At the head of a delivery robot's mast, screws run across the right upright into the top beam. This part goes under their heads, on the upright's outer side. Heights are down from the upright's top.
- The upright is 60 mm deep, with walls of 2 mm.
- Six M4 screws with 8 mm heads pass in pairs 38 mm apart at 82, 122 and 162. Each runs in a sleeve that sits in an 8.2 mm hole and ends 0.1 mm below the surface.
- The heads must clamp the upright's wall.
- A strap loop is screwed on over the part by one more pair of M4 screws at 28.
- The mast's cover overhangs the upright by 2 mm on this side and should end flush.
- One per robot, 100 a year.

An 8 mm head over an 8.2 mm hole would sink onto the sleeve and leave the wall loose. A plate between them spreads the clamping force onto the wall around each hole.

Two millimetres of 5052 is stiff enough for M4 and brings the side flush with the cover above. One plate for all the screws is easier to fit than six washers, and it gives the strap loop a seat too. It is as wide as the upright, 60 mm, and 194 mm long, so it ends 32 mm below the last pair. Eight 4.5 mm holes match the screws.

The piece is flat, cut by laser and tumbled, with corners of 2 mm radius. It needs no coating indoors.

CAD program (FreeCAD, mm):

```python
"""Side plate. Here z is the height above the floor, with the upright's top at TOP_Z; y runs rearward from the drive axle, and x = 0 is the face on the upright."""

import FreeCAD as App
import Part
from FreeCAD import Vector

CLEAR = {2.2: 2.4, 3: 3.4, 4: 4.5, 5: 5.5, 6: 6.6, 8: 9}  # ISO 273 clearance holes
UPRIGHT_D = 60
UPRIGHT_Y = 324
TOP_Z = 1839
PAIR = 38  # between the two screws of a row on an upright, and of a strap loop
BEAM_ROWS = (1677, 1717, 1757)
PLATE_T = 2
SIDE_PLATE_Z = 1645
LOOP_MAST_Z = (1152, 1811)
PAIR_Y = (UPRIGHT_Y - PAIR / 2, UPRIGHT_Y + PAIR / 2)


def plate_holes():
    return [
        Part.makeCylinder(CLEAR[4] / 2, PLATE_T + 2, Vector(-PLATE_T - 1, y, z), Vector(1, 0, 0))
        for y in PAIR_Y
        for z in (*BEAM_ROWS, LOOP_MAST_Z[1])
    ]


plate = Part.makeBox(
    PLATE_T,
    UPRIGHT_D,
    TOP_Z - SIDE_PLATE_Z,
    Vector(-PLATE_T, UPRIGHT_Y - UPRIGHT_D / 2, SIDE_PLATE_Z),
)
corners = [e for e in plate.Edges if abs(e.Length - PLATE_T) < 1e-6]
plate = plate.makeFillet(2, corners)
plate = plate.cut(plate_holes())

result = plate
Part.show(result)
```
